Four joints of a robot arm each have a servo motor that drives a spur wheel through a pinion. Design that pinion.

Datum is the motor's flange face. The shaft is 19 mm in diameter and ends 42 mm above it, with a 6 mm square key from 7 to 40 mm. The wheel has 68 teeth of module 2 and a 20° pressure angle, lies from 24 to 42 mm, and its axis is 88 mm from the motor's.

The pinion turns in a 48 mm bore that is open toward the wheel, and may use the height from 4 to 46 mm. It goes in with the motor, already on the shaft. Peak torque is 20 N m, both ways, at up to 4,500 rpm, in grease. 240 a year.

The centre distance settles the teeth: 88 mm at module 2 is 88 teeth in all, so the pinion has 20. Its tips measure 44 mm and clear the bore by 2 mm all round.

The teeth are 20 mm wide and overlap the wheel by 1 mm at each end, so a small error in height costs no contact. At 20 N m they carry 1,000 N, which is roughly 87 MPa at the root over the wheel's 18 mm. Reversing load and speed make wear the harder question, so I use 16MnCr5, hobbed and case-hardened, with the bore ground afterwards.

A 34 mm hub brings the length to 36 mm. It holds an M5 set screw that presses on the key and keeps the pinion from creeping along the shaft. The key carries the torque.

CAD program (CadQuery, mm):

```python
"""Motor pinion. z = 0 is its toothed end, which lies 43 mm above the motor's flange face; z runs from there toward the motor, so the hub ends 7 mm above that face."""

import math
import cadquery as cq


def polar(r, angle):
    return r * math.cos(math.radians(angle)), r * math.sin(math.radians(angle))


LEAD_IN = 0.5
BACKLASH = 0.06

module, teeth, width = 2, 20, 20
bore, key = 19, 6
hub, length = 34, 36
thread, screw_z = 5, 29  # set screw


def half_tooth(module, teeth, r, backlash=BACKLASH):
    """Half the angle that a 20 degree involute tooth takes up at radius r."""
    pressure, pitch = math.radians(20), module * teeth / 2
    involute = lambda a: math.tan(a) - a
    thick = module * (math.pi / 2 - backlash)
    return math.degrees(thick / (2 * pitch) + involute(pressure) - involute(math.acos(min(1, pitch * math.cos(pressure) / r))))


def toothed(module, teeth, backlash=BACKLASH, shares=(0, 0.45, 1)):
    """A spur gear's outline, with a tooth on +x. shares: where the flank's arc meets the involute, from its foot to its tip."""
    pitch, slope = module * teeth / 2, math.tan(math.radians(20))
    root, tip, run, land = pitch - 1.25 * module, pitch + module, 1.25 * module / slope, module * (math.pi / 4 - 1.25 * slope)
    foot = math.hypot(root, run)
    hollow = [(math.hypot(root, s), 180 / teeth - math.degrees(math.atan(s / root) - (s - land) / pitch)) for s in (0, 0.35 * run, 0.7 * run)]  # what the hob's corner leaves
    flank = hollow + [(r, half_tooth(module, teeth, r, backlash)) for r in [foot + share * (tip - foot) for share in shares]]
    spots = lambda k, side: [polar(r, 360 * k / teeth + side * half) for r, half in flank]
    sketch = cq.Workplane("XY")
    for k in range(teeth):
        rise, fall = spots(k, -1), spots(k, 1)
        sketch = sketch.lineTo(*rise[0]) if k else sketch.moveTo(*rise[0])
        sketch = (
            sketch.threePointArc(rise[1], rise[2])
            .lineTo(*rise[3])
            .threePointArc(rise[4], rise[5])
            .lineTo(*fall[5])
            .threePointArc(fall[4], fall[3])
            .lineTo(*fall[2])
            .threePointArc(fall[1], fall[0])
        )
    return sketch.close()


def key_top(d, key):
    """How far a square key's back stands from the axis of its shaft."""
    return d / 2 + 0.4 * key


# Teeth and hub
part = toothed(module, teeth).extrude(width)
part = part.union(cq.Workplane("XY", origin=(0, 0, width)).circle(hub / 2).extrude(length - width))

# Bore, chamfered at its ends
part = part.cut(
    cq.Workplane("XZ")
    .polyline([
        (0, 0),
        (bore / 2 + LEAD_IN, 0),
        (bore / 2, LEAD_IN),
        (bore / 2, length - LEAD_IN),
        (bore / 2 + LEAD_IN, length),
        (0, length),
    ])
    .close()
    .revolve(360, (0, 0, 0), (0, 1, 0))
)

# Keyway
part = part.cut(
    cq.Workplane("XY").box(key_top(bore, key) + 0.2, key, length, centered=(False, True, False))
)

# Set screw, into the keyway
part = part.cut(
    cq.Workplane("YZ", origin=(hub / 2, 0, screw_z))
    .circle(thread / 2)
    .extrude(-((hub - bore) / 2 + 1))
)

result = part
```
